An underwater vehicle carries trim weights in two flooded pods, one on each side of its skid. This is a pod's fixed upper half. Datum: x aft, z above the sole, y from the pod's mid-plane, mm.

- Tray below: joint at z = 27, x = 41 to 328, 16 wide. It swings down on a 5 mm pin at (319.5, 27), with lugs outside y = ±5.1, and must stop at 60°. Between the lugs, the tray's stern wall can bear a stop: its aft face is at x = 312.3, from the joint down to z = 14.
- 24 steel bars, 7.14 square, stand in the tray up to z = 49.8, in three rows of eight centred at x = 89.5, 178 and 266.5.
- The tray's latch pivots at (37, 14). Its 9 mm wide hook needs a ledge at z = 36, ahead of x = 41. Its two side tabs, 1.4 thick, lie within the pod's width and need recesses in both flanks: they reach aft to x = 47 and up to z = 37.
- Skid: #6 screws at x = 131.25 and 221.25, z = 38.75, through the pod from its outer side.
- A strut crosses above at z = 54.2.
- Loads: 0.6 kg of tray; 36 N upward when standing.
- Sun, salt water. 600 a year, half for each side.

Six hundred long, hollow pieces a year justify a simple mould, and ASA stands the sun. To need only one tool, the top fits either side: both flanks are counterbored, 9 × 2.6, for the screw heads.

Three bays, 8.6 wide, take the bars, with flanks about 3.7 thick. The roof's inside is at 50.2, which leaves 0.4 over the bars. The bays are longer than the rows, because the bars swing as the tray opens. Ribs stand under the screws. Draft is 0.6°.

At the stern, two lugs 2.4 thick go between the tray's. A flat heel on them stops the tray at 60°. The pin's hole is 5.3, so the tray turns freely.

At the nose, a ledge 6 wide reaches to x = 35.5, 1.5 ahead of the latch's pivot, so the tray's weight pulls the hook shut. Its ramp turns the hook aside as the tray closes. Five 4 mm holes in the roof let out air, which would upset the trim.

The model, in CadQuery:

```python
"""Pod top."""

import math
import cadquery as cq

PIN_PLAY = 0.3  # of what swings on a spring pin
SKID_Z = 34
SKID_T = 9.5
SKID_SCREW_Z = SKID_Z + SKID_T / 2
BALLAST_W = 16
BALLAST_H = 54
BALLAST_X = (23, 328)
BALLAST_WALL = 3.8
BALLAST_DRAFT = 0.6
BAY_X = 178
BAY_PITCH = 88.5
BARS_IN_BAY = 8
BAR_PITCH = 9.1
BAYS = [BAY_X + k * BAY_PITCH for k in (-1, 0, 1)]
BAR_SLOT, SWING_ROOM, SWING_ROOM_W = 7.9, (5, 1.5), 8.6  # a slot for each bar; room ahead of and behind a bay as it swings into the top
POD_SCREWS_X = (131.25, 221.25)
DRAIN_D = 4
END_DRAINS_X = (47.5, 303.5)
POD_COUNTERBORE = (9, 2.6)
VENTS_X = [*BAYS, *END_DRAINS_X]
SPLIT_Z = BALLAST_H / 2
HINGE_X, HINGE_PIN, HINGE_GAP, HINGE_SLOT = 319.5, 5, 10, 4.8
LATCH_X = 41
LATCH_PIVOT = (37, 14)
LEDGE_T = 9
PAST_CENTRE, LATCH_PLAY, TAB_END_X, TAB_H, TAB_T = 1.5, 0.3, 47, 20, 1.4
TRAY_SWING = 60
HEEL_OFFSET = 7.2
HEEL_L = 10
LEDGE_W = 6
SIDES = (-1, 1)  # port, starboard


def drafted(x0, x1, y0, y1, z0, z1, angle):
    """A block from z0 to z1 that narrows by angle on its way."""
    return (
        cq.Workplane("XY", origin=((x0 + x1) / 2, (y0 + y1) / 2, z0))
        .rect(abs(x1 - x0), abs(y1 - y0))
        .extrude(z1 - z0, taper=angle)
    )


def across(corners, half_width):
    """A side outline drawn out to both sides."""
    return cq.Workplane("XZ").polyline(corners).close().extrude(half_width, both=True)


def pod_side(inset=0):
    return (
        cq.Workplane("XZ", origin=(sum(BALLAST_X) / 2, 0, SPLIT_Z))
        .slot2D(BALLAST_X[1] - BALLAST_X[0] - 2 * inset, BALLAST_H - 2 * inset)
        .extrude(BALLAST_W, both=True)
    )


BAY_L = (BARS_IN_BAY - 1) * BAR_PITCH + BAR_SLOT


def pod_skin():
    """The top half of a ballast pod, solid."""
    half, lean = BALLAST_W / 2, 30 * math.tan(math.radians(BALLAST_DRAFT))
    section = (
        cq.Workplane("YZ")
        .polyline([(-half, SPLIT_Z), (half, SPLIT_Z), (half - lean, SPLIT_Z + 30), (lean - half, SPLIT_Z + 30)])
        .close()
        .extrude(400)
    )
    return (
        pod_side()
        .intersect(section)
        .edges()
        .filter(lambda e: abs(e.Center().y) > 5 and e.Center().z > SPLIT_Z + 1)
        .fillet(2.5)
        .cut(across([(0, -1), (LATCH_X + 0.2, -1), (LATCH_X, LATCH_PIVOT[1]), (LATCH_X + 0.6, 60), (0, 60)], 20))
    )


def pod_rooms():
    """The top's three bays, and the pockets that keep the walls even."""
    starts, ends = [[x + s * BAY_L / 2 for x in BAYS] for s in SIDES]
    spans = [
        (LATCH_X + 3, ends[0] + SWING_ROOM[1]),
        (starts[1] - SWING_ROOM[0], ends[1] + SWING_ROOM[1]),
        (starts[2] - SWING_ROOM[0], HINGE_X - 13),
        *[(x - 1.9, x + 1.9) for x in POD_SCREWS_X],  # two ribs stand under each screw's head
    ]
    plans = [*[(*span, SWING_ROOM_W / 2) for span in spans], (HINGE_X - 10.5, BALLAST_X[1], HINGE_SLOT / 2)]
    inside = pod_side(BALLAST_WALL)
    return [drafted(x0, x1, -y, y, SPLIT_Z, SPLIT_Z + 30, BALLAST_DRAFT).intersect(inside) for x0, x1, y in plans]


def knuckle(side_view, y0, y1, way):
    """Half a hinge lug that stands past the split, with draft on its flanks."""
    return side_view.intersect(drafted(300, 340, y0, y1, SPLIT_Z, SPLIT_Z + way * 20, BALLAST_DRAFT))


def disc(d):
    return cq.Workplane("XZ", origin=(HINGE_X, 0, SPLIT_Z)).circle(d / 2).extrude(BALLAST_W, both=True)


EAR_D = 2 * (BALLAST_X[1] - HINGE_X) - 1


def ear_rooms():
    return [knuckle(disc(EAR_D + 3.6), s * (HINGE_GAP / 2 - 0.2), s * BALLAST_W, 1) for s in SIDES]


def tab_rooms():
    """Recesses in both flanks for the latch's side tabs."""
    floor = BALLAST_W / 2 - TAB_T - 2 * LATCH_PLAY
    top = SPLIT_Z + TAB_H / 2 + 1.5 + 1
    return [
        drafted(LATCH_X - 1, TAB_END_X + 0.6, s * floor, s * BALLAST_W, SPLIT_Z, top, BALLAST_DRAFT)
        for s in SIDES
    ]


def heel():
    """The flat on the top's lugs that the tray's stern wall lies on when it is open."""
    lean, r = math.tan(math.radians(BALLAST_DRAFT)), EAR_D / 2 - 1
    c, s = math.cos(math.radians(TRAY_SWING)), math.sin(math.radians(TRAY_SWING))
    flat = [(0.1 - r, 0), *[(t * lean - HEEL_OFFSET, t) for t in (2, HEEL_L)]]
    return (
        cq.Workplane("XZ", origin=(HINGE_X, 0, SPLIT_Z))
        .polyline([(0, 0), *[(u * c + t * s, u * s - t * c) for u, t in flat], (r - 0.1, 0)])
        .close()
        .extrude(BALLAST_W, both=True)
        .edges("<Z")
        .fillet(0.5)
    )


LEDGE_RAMP = [(LATCH_PIVOT[0] - PAST_CENTRE, SPLIT_Z + LEDGE_T - 1), (LATCH_X, SPLIT_Z)]  # turns the latch aside as the tray is shut


def pod_top_moulding():
    tip, crest = LEDGE_RAMP[0][0], SPLIT_Z + LEDGE_T
    ledge = drafted(tip, LATCH_X + 1, -LEDGE_W / 2, LEDGE_W / 2, SPLIT_Z, crest + 1, 1).intersect(
        across([*LEDGE_RAMP, (LATCH_X + 1, SPLIT_Z), (LATCH_X + 1, crest - 1), (tip + 1, crest), (tip - 1, crest)], BALLAST_W)
    )
    top = pod_skin()
    for room in pod_rooms():
        top = top.cut(room)
    for s in SIDES:
        for shape in (disc(EAR_D - 2), heel()):
            top = top.union(knuckle(shape, s * HINGE_SLOT / 2, s * (HINGE_GAP / 2 - 0.2), -1))
    for room in [*ear_rooms(), *tab_rooms()]:
        top = top.cut(room)
    return top.union(ledge)  # its crest lies ahead of the latch's pin, so the tray's weight draws the latch shut


top = pod_top_moulding()
top = top.cut(
    cq.Workplane("XZ", origin=(HINGE_X, 0, SPLIT_Z)).circle((HINGE_PIN + PIN_PLAY) / 2).extrude(10, both=True)
)
screws = [(x, SKID_SCREW_Z) for x in POD_SCREWS_X]
top = top.cut(cq.Workplane("XZ").pushPoints(screws).circle(3.7 / 2).extrude(10, both=True))
for s in SIDES:
    top = top.cut(
        cq.Workplane("XZ", origin=(0, s * BALLAST_W / 2, 0))
        .pushPoints(screws)
        .circle(POD_COUNTERBORE[0] / 2)
        .extrude(s * POD_COUNTERBORE[1])
    )
top = top.cut(
    cq.Workplane("XY", origin=(0, 0, BALLAST_H - BALLAST_WALL - 1))
    .pushPoints([(x, 0) for x in VENTS_X])
    .circle(DRAIN_D / 2)
    .extrude(BALLAST_WALL + 1)
)  # let the air out

result = top
```
